At the back of an underwater vehicle's sliding chassis, one part must hold the ends of a ballast tank and two small pumps while leaving their connections free.

Positions are from the tank's axis. Tank and pumps arrive from the front.

- Tank: 54 mm diameter, 0.5 kg full, pressed lightly rearward by a rubber pad. Its fittings occupy a circle 42 mm across on the end face.
- Pumps: 27 mm diameter, 75 g, axes 43 mm to each side and 4 mm above. Ports of 11 mm leave their rear faces 6 mm above the pump's own axis, and on one pump also 6 mm below it.
- Keel bars with M4 end threads butt on the front face, 33.5 mm to each side and 17.5 mm below.
- The deck lies 28 mm above, with M3 screws 23.5 mm to each side.
- The hull's opening is 28 mm below at the middle, with corners 46 mm out and 21 mm below, then outward at 51°.
- The room is dry. Ten a year.

Three round ends side by side call for pockets in one plate. It is 12 mm thick and 122 mm wide, in PETG, printed solid with the pockets up.

The tank sits 9 mm deep in a 54.6 mm pocket. A 44 mm hole through the remaining 3 mm floor lets the fittings out and leaves a ledge 5 mm wide for the tank's end to bear on. The hull comes within 28 mm below the axis and the deck lies 28 mm above, so the 27.3 mm pocket radius leaves no useful wall there. A 24 mm notch opens it at both places.

Each pump enters a 27.3 mm pocket, 4 mm deep, with an upright slot 11.6 mm wide for its ports. Both slots take two ports, so either pump fits either side. The wall between tank and pump pockets is down to 2.2 mm, and to 1.4 mm at their chamfered mouths; with 75 g pumps it only locates. Holes of 4.5 mm take the keel screws, and two M3 inserts the deck's.

CAD program (FreeCAD, mm):

```python
"""Rear cradle, in the vehicle's coordinates: x runs aft from the nose, y to starboard, z up.

The tank's axis lies at y = 0, z = 63, and the plate's front face at x = 352.
"""

import math
import FreeCAD as App
import Part
from FreeCAD import Vector

PORT, STARBOARD = -1, 1
SIDES = (PORT, STARBOARD)
FORE = Vector(-1, 0, 0)
UP = Vector(0, 0, 1)
PLAY = 0.3
LEAD_IN = 0.4
CLEAR = {3: 3.4, 4: 4.5, 5: 5.5, 10: 10.5}  # clearance holes by thread
INSERT_L = {3: 6, 4: 8, 5: 8}  # heat-set inserts by thread
STATION = 50
LINES = [
    (106, 53, 98, 67, 65, 44, 44, 34),
    (118, 57.5, 109.5, 78.5, 70, 47.5, 34.5, 26),
    (128, 61, 119.5, 89.5, 75.5, 50, 30, 22),
    (135.5, 63.5, 127, 97.5, 79.5, 52, 28.5, 20.5),
    (139, 64, 130, 102, 81.5, 53.5, 28, 20),
    (140, 64, 131, 103, 82.5, 54, 28, 20),
    (139.5, 63, 130.5, 102, 83.5, 54, 28.5, 20.5),
    (137.5, 60.5, 128.5, 98.5, 84.5, 54, 30, 21.5),
    (133, 57.5, 125, 93, 85, 53, 32, 24),
    (126.5, 55, 118, 85, 85, 51, 37, 29.5),
    (117, 54, 106.5, 74, 85, 47, 45, 38),
]
BILGE_R = 6
WALL = 10
FRAME_DEPTH = 3
FRAME_INSET = WALL + FRAME_DEPTH
SLIDE = 0.8  # between the plate and the hull's opening
CRADLE_T = 12
CRADLE_W = 114
POCKET = 4
REAR_CRADLE_X = 352
CRADLE_FLOOR = 3
CRADLE_NOTCH = 24
KEEL_Y = 33.5
KEEL_Z = 45.5
DECK_Z = 91
DECK_SCREW_Y = 23.5
TANK_D = 54
TANK_Z = 63
PUMP_D = 27
PUMP_Y = 43
PUMP_Z = 67
PUMP_PORT = 6
PUMP_PORT_D = 11


def on(x, spots):
    """Places at (y, z) spots in the plane at x."""
    return [Vector(x, y, z) for y, z in spots]


def bore(part, places, way, d, depth, lead=0):
    """Sinks a hole at each place into the part, against way, with a lead-in at its mouth."""
    for at in places:
        part = part.cut(Part.makeCylinder(d / 2, depth, at, -way))
        if lead:
            part = part.cut(Part.makeCone(d / 2 + lead, d / 2, lead, at, -way))
    return part


def insert_holes(part, places, thread):
    return bore(part, places, UP, thread + 1, INSERT_L[thread] + 1.5, LEAD_IN)


def lines_at(x):
    """The row of LINES at x, on fair curves through the stations."""
    k = min(max(int(x // STATION), 0), len(LINES) - 2)
    t, (b, c) = x / STATION - k, LINES[k : k + 2]
    a = LINES[k - 1] if k else [3 * p - 3 * q + r for p, q, r in zip(*LINES[:3])]
    d = LINES[k + 2] if k + 2 < len(LINES) else [p - 3 * q + 3 * r for p, q, r in zip(*LINES[-3:])]
    return tuple(q + t * (r - p + t * (2 * p - 5 * q + 4 * r - s + t * (3 * (q - r) + s - p))) / 2 for p, q, r, s in zip(a, b, c, d))


def outline(x, row, inset=0):
    """Arched deck, bevelled flanks and arched belly, inset from the skin."""
    crown, *corners, keel = row
    shoulder, chine, bilge = corners = on(x, zip(corners[::2], corners[1::2]))
    angles = [-2 * math.atan2(z - p.z, p.y) for z, p in ((crown, shoulder), (keel, bilge))]
    deck, belly = [Vector(0, math.cos(a), math.sin(a)) for a in angles]
    inward = [way.cross(Vector(1, 0, 0)).normalize() for way in (deck, chine - shoulder, bilge - chine, -belly)]
    right = [p + (a + b) * (inset / (1 + a.dot(b))) for p, a, b in zip(corners, inward, inward[1:])]
    left = [Vector(p.x, -p.y, p.z) for p in right]
    return Part.Face(Part.Wire([
        Part.Arc(left[0], Vector(x, 0, crown - inset), right[0]).toShape(),
        Part.LineSegment(right[0], right[1]).toShape(),
        Part.LineSegment(right[1], right[2]).toShape(),
        Part.Arc(right[2], Vector(x, 0, keel + inset), left[2]).toShape(),
        Part.LineSegment(left[2], left[1]).toShape(),
        Part.LineSegment(left[1], left[0]).toShape(),
    ]))


KEELS = [(side * KEEL_Y, KEEL_Z) for side in SIDES]
PUMPS = [(side * PUMP_Y, PUMP_Z) for side in SIDES]


def cradle_blank(x, fits_at, width):
    """A plate that clears the hull's opening as it is at x = fits_at, cut off under the deck and to the given width, with holes for the deck's two inserts."""
    blank = outline(x, lines_at(fits_at), FRAME_INSET + SLIDE).extrude(Vector(CRADLE_T, 0, 0))
    # the bilge corners are the only edges along x below the tank's axis
    bilges = [e for e in blank.Edges if e.BoundBox.XLength > CRADLE_T / 2 and e.CenterOfMass.z < TANK_Z]
    blank = blank.makeFillet(BILGE_R, bilges)
    blank = blank.common(Part.makeBox(CRADLE_T, width, DECK_Z, Vector(x, -width / 2, 0)))
    return insert_holes(blank, [Vector(x + CRADLE_T / 2, side * DECK_SCREW_Y, DECK_Z) for side in SIDES], 3)


def tank_pocket(part, x):
    """Sinks the tank's seat into the cradle, from its front face at x, and opens it where deck and hull leave no wall."""
    depth = CRADLE_T - CRADLE_FLOOR
    part = bore(part, on(x, [(0, TANK_Z)]), FORE, TANK_D + 2 * PLAY, depth, LEAD_IN)
    return part.cut(Part.makeBox(depth, CRADLE_NOTCH, DECK_Z, Vector(x, -CRADLE_NOTCH / 2, 0)))


def port_slot(x, y, z):
    """An upright slot through the plate, centred on (y, z)."""
    r = PUMP_PORT_D / 2 + PLAY
    low, high = z - PUMP_PORT, z + PUMP_PORT
    wire = Part.Wire([
        Part.LineSegment(Vector(x, y + r, low), Vector(x, y + r, high)).toShape(),
        Part.Arc(Vector(x, y + r, high), Vector(x, y, high + r), Vector(x, y - r, high)).toShape(),
        Part.LineSegment(Vector(x, y - r, high), Vector(x, y - r, low)).toShape(),
        Part.Arc(Vector(x, y - r, low), Vector(x, y, low - r), Vector(x, y + r, low)).toShape(),
    ])
    return Part.Face(wire).extrude(Vector(CRADLE_T, 0, 0))


cradle = cradle_blank(REAR_CRADLE_X, REAR_CRADLE_X + CRADLE_T, CRADLE_W + 8)
cradle = tank_pocket(cradle, REAR_CRADLE_X)
cradle = bore(cradle, on(REAR_CRADLE_X, [(0, TANK_Z)]), FORE, TANK_D - 10, CRADLE_T)
cradle = bore(cradle, on(REAR_CRADLE_X, PUMPS), FORE, PUMP_D + PLAY, POCKET, LEAD_IN)
cradle = bore(cradle, on(REAR_CRADLE_X, KEELS), FORE, CLEAR[4], CRADLE_T)
for y, z in PUMPS:
    cradle = cradle.cut(port_slot(REAR_CRADLE_X, y, z))

result = cradle.removeSplitter()
Part.show(result)
```
